On each side of a hospital delivery robot a rocker shares the weight between a drive wheel and a castor; this is its main member, and one shape must serve both sides. Measured in mm from the wheel's axle, y rearward and z up, it swings on a tube of 28 outside diameter at y 150, z −20. The castor's pad, 10 thick, has its top at z 47, from y 300.5 to 385.5. One face carries a 60 square gearbox with a 50 pilot, the other a bearing flange 84 across with a 50.96 pilot, both with M5 on a 70 circle. With the nose 6° up it meets a buffer at z 93, y 8 to 33. With the tail 7° up it squeezes a buffer at y 280 and stops under a rib at z 98, y 300. The wheel adds 650 N upward and 325 N sideways where its tyre meets the floor, 85 below the axle and 48.5 outboard of this member's middle. Yearly need: 400.

Sideways scrub stresses it most. 325 N at 150 mm bends the member across its flat, and at the pivot hole about 52 mm of height remains: 48,750 / (52 × 10² / 6) = 56 MPa in 10 mm S235. The wheel's loads also twist it, by 650 × 48.5 + 325 × 65 = 52,650 N mm at the pivot: 52,650 / (0.29 × 52 × 10²) = 35 MPa of shear. Together that is √(56² + 3 × 35²) = 83 MPa, well under the yield of 235 MPa.

A flat plate, laser-cut, is the same from either face, so it fits left and right. Tube and pad are welded on first, which pulls the plate. Both seats, 88 mm across, are therefore faced 0.5 mm deep afterwards, leaving 9 mm between gearbox and bearing flange. The bore is 51 mm, with four 5.5 mm holes round it. The bearing flange's pilot has only 0.04 mm of play in it, which a laser cut can't hold, so the bore is cut 1 mm small and finished to 51 H7 in the same setting as a seat.

The nose rises 77.5 mm above the axle to meet its buffer at 6°. On the tail, a straight land slopes by 7°, so it lies flat under the rib at the stop. A step under the tail rests on the castor's pad. The pivot hole is 28.3 mm, which leaves the tube 0.15 mm all round for welding.

The model, in CadQuery:

```python
"""Swing arm. The axle lies at the origin; x runs rearward and y up (the brief's y and z), z through the plate.
PIVOT_Z and the heights of chassis, rib and castor count from the floor. The nose meets the front buffer; a straight land squeezes the rear one
until it lies flat under the rear rib. The tail stands on the castor's pad."""

import math
import cadquery as cq

CLEAR = {3: 3.4, 4: 4.5, 5: 5.5, 6: 6.6, 8: 9, 10: 11}  # clearance holes, ISO 273
WALL = 3  # thickness of the plastic lid that lies on the chassis
LID_TOP = 215
SKIRT_LOW = 122
CHASSIS_T, CHASSIS_TOP = 4, LID_TOP - WALL
CHASSIS_UNDER = CHASSIS_TOP - CHASSIS_T
RIB_Y = (189, 300)
RIB_END_LOW = 183
REAR_CASTOR_Y = 343
CASTOR_H = SKIRT_LOW
CASTOR_PLATE = (100, 85, 3)
CASTOR_HOLES = (80, 60)
WHEEL_D = 170
AXLE_Z = WHEEL_D / 2
PIVOT_Y, PIVOT_Z, ARM_SWING, ARM_STOP = 150, 65, 6, 7  # the nose rises to its buffer; the tail squeezes its own and stops on the rear rib
ARM_T = 10
ARM_BOSS = 46
ARM_BORE = 51
SEAT_D = 88
SEAT_T = 0.5
BUFFER_D = 25
BUFFER_H = 30
BUFFER_REACH = 130
FLANGE_PCD = 70
TUBE_D = 28


def cos(degrees):
    return math.cos(math.radians(degrees))


def sin(degrees):
    return math.sin(math.radians(degrees))


def at_stop(y, z):
    """The point of the arm that lies at y, z of the chassis when its tail is at the stop."""
    u, v = y - PIVOT_Y, z - PIVOT_Z
    return PIVOT_Y + u * cos(ARM_STOP) + v * sin(ARM_STOP), PIVOT_Z - AXLE_Z + v * cos(ARM_STOP) - u * sin(ARM_STOP)


pivot, pad, under = (PIVOT_Y, PIVOT_Z - AXLE_Z), REAR_CASTOR_Y - CASTOR_PLATE[1] / 2 - 0.3, CASTOR_H - AXLE_Z
top = pivot[1] + (CHASSIS_UNDER - BUFFER_H - PIVOT_Z) * cos(ARM_SWING) - (BUFFER_REACH + BUFFER_D / 2) * sin(ARM_SWING)
tail = REAR_CASTOR_Y + CASTOR_HOLES[1] / 2
land = [(*at_stop(RIB_Y[1] + 10, RIB_END_LOW), 10), (*at_stop(PIVOT_Y + BUFFER_REACH - 20, RIB_END_LOW), 20)]
# corners (x, y) or (x, y, radius)
edge = [(-ARM_BOSS, -ARM_BOSS, ARM_BOSS - 1), (PIVOT_Y + 22, -ARM_BOSS, 30), (pad - 12, under, 10), (pad, under), (pad, under + ARM_T), (tail, under + ARM_T), (tail, under + ARM_T + 8, 3),
        *land, (PIVOT_Y - 10, 24, 100), (PIVOT_Y - BUFFER_REACH + 12, top, 20), (-ARM_BOSS, top, 5)]

arm = cq.Workplane("XY").polyline([corner[:2] for corner in edge]).close().extrude(ARM_T)
for x, y, *radius in edge:
    if radius:
        arm = arm.edges(cq.selectors.NearestToPointSelector((x, y, ARM_T / 2))).fillet(radius[0])

arm = (
    arm.faces(">Z").workplane(origin=(0, 0, ARM_T))
    .pushPoints([(0, 0)]).hole(ARM_BORE)
    .polarArray(FLANGE_PCD / 2, 45, 360, 4).hole(CLEAR[5])
    .pushPoints([pivot]).hole(TUBE_D + 0.3)
)

seat = cq.Workplane("XY").circle(SEAT_D / 2).extrude(SEAT_T)
arm = arm.cut(seat).cut(seat.translate((0, 0, ARM_T - SEAT_T)))

result = arm
```
